If a palletizing arm's waist overruns its range at full speed, something must absorb 12.4 kJ once, and then be replaced. That is this part; there is one for each direction, 800 a year in all.

It sits on a flat cast face of the base, with an M8 thread at the centre of the seat. The face extends 28 mm above that centre. A cast lug on the turning housing comes at it almost squarely, tilted by about 4° one way at first and the other way at the end.

At the end of the working range the lug stands 75 mm from the seat. It should make contact within the next 3 mm, through a bought 2 mm push-in cap. From contact it may travel 50 mm. Base and lug bear 360 kN at most. Expect dust and years of waiting.

Dividing 12.4 kJ by 50 mm gives an average of 248 kN, and the limit is 360. A spring's force climbs from zero, so it would peak at twice the average, 496 kN. The force has to stay nearly flat, which a folding steel tube does.

The cup is turned from normalised S355, which folds without cracking. It is 50 mm across with a 4 mm wall, and so sits fully on the face. Its 71 mm length plus the cap leaves about 2 mm at the centre. The 4° tilt brings the lug closer at the cap's rim, by 24 mm × tan 4° = 1.7 mm, so contact comes within the first millimetre. Two cast faces can scatter by more than that, so the gap must be checked at assembly, and the seat ground back where the cap touches within the working range.

A groove 1 mm deep and 4.15 mm wide, 35 mm from the seat, makes the wall fold there first, on both sides of it. The estimate is 46 mm of travel at 270 kN on average, 330 at most. That is 467 MPa on the wall's 578 mm², above S355's yield, so it relies on the steel hardening as it folds. A crush test must confirm it.

A 3 mm floor with a 9 mm hole takes one M8 screw, reached through the open end.

The part in build123d (millimetres):

```python
"""Crush cup."""

from collections import namedtuple
from math import acos, sin, tan
from build123d import *

CLEARANCE = {3: 3.4, 4: 4.5, 5: 5.5, 6: 6.6, 8: 9, 10: 11, 12: 13.5, 14: 15.5, 16: 17.5, 20: 23}
Crush = namedtuple("Crush", "d wall length floor cap")
CRUSH_CUP, CRUSH_GROOVE = Crush(50, 4, 71, 3, 2), (48, 35, 4.15)  # the groove's root, start and width


def joined(runs):
    """A face from corners in turn, each one point or the three points of an arc."""
    edges = []
    for run, following in zip(runs, runs[1:] + runs[:1]):
        if len(run) == 3:
            edges.append(Edge.make_three_point_arc(*run))
        if (following[0] - run[-1]).length > 1e-6:
            edges.append(Edge.make_line(run[-1], following[0]))
    face = Face(Wire(edges))
    return face if face.normal_at().Z > 0 else -face


def outline(corners):
    """A face from corners (x, y) or (x, y, radius)."""
    points, runs = [Vector(*c[:2]) for c in corners], []
    for k, (corner, point) in enumerate(zip(corners, points)):
        if not any(corner[2:]):
            runs.append([point])
            continue
        back, on = (points[k - 1] - point).normalized(), (points[(k + 1) % len(points)] - point).normalized()
        half, radius = acos(back.dot(on)) / 2, corner[2]
        runs.append([point + back * radius / tan(half), point + (back + on).normalized() * radius * (1 / sin(half) - 1), point + on * radius / tan(half)])
    return joined(runs)


def turned(profile):
    """A solid of revolution about Z, from corners (radius, z) or (radius, z, rounding)."""
    with BuildPart() as part:
        revolve(Plane.XZ * outline(profile), Axis.Z)
    return part.part


def bush(bore, outside, low, high):
    return turned([(bore / 2, low), (outside / 2, low), (outside / 2, high), (bore / 2, high)])


def collar(bore, outside, length, edge=0.5):
    return [(bore / 2, 0), (outside / 2 - edge, 0), (outside / 2, edge), (outside / 2, length - edge), (outside / 2 - edge, length), (bore / 2, length)]


def crush_profile(cup):
    inside = cup.d / 2 - cup.wall
    return [*collar(CLEARANCE[8], cup.d, cup.length)[:-1], (inside + 0.5, cup.length), (inside, cup.length - 0.5), (inside, cup.floor), (CLEARANCE[8] / 2, cup.floor)]


root, start, width = CRUSH_GROOVE
with BuildPart() as part:
    add(turned(crush_profile(CRUSH_CUP)))
    add(bush(root, CRUSH_CUP.d + 2, start, start + width), mode=Mode.SUBTRACT)

result = part.part
```
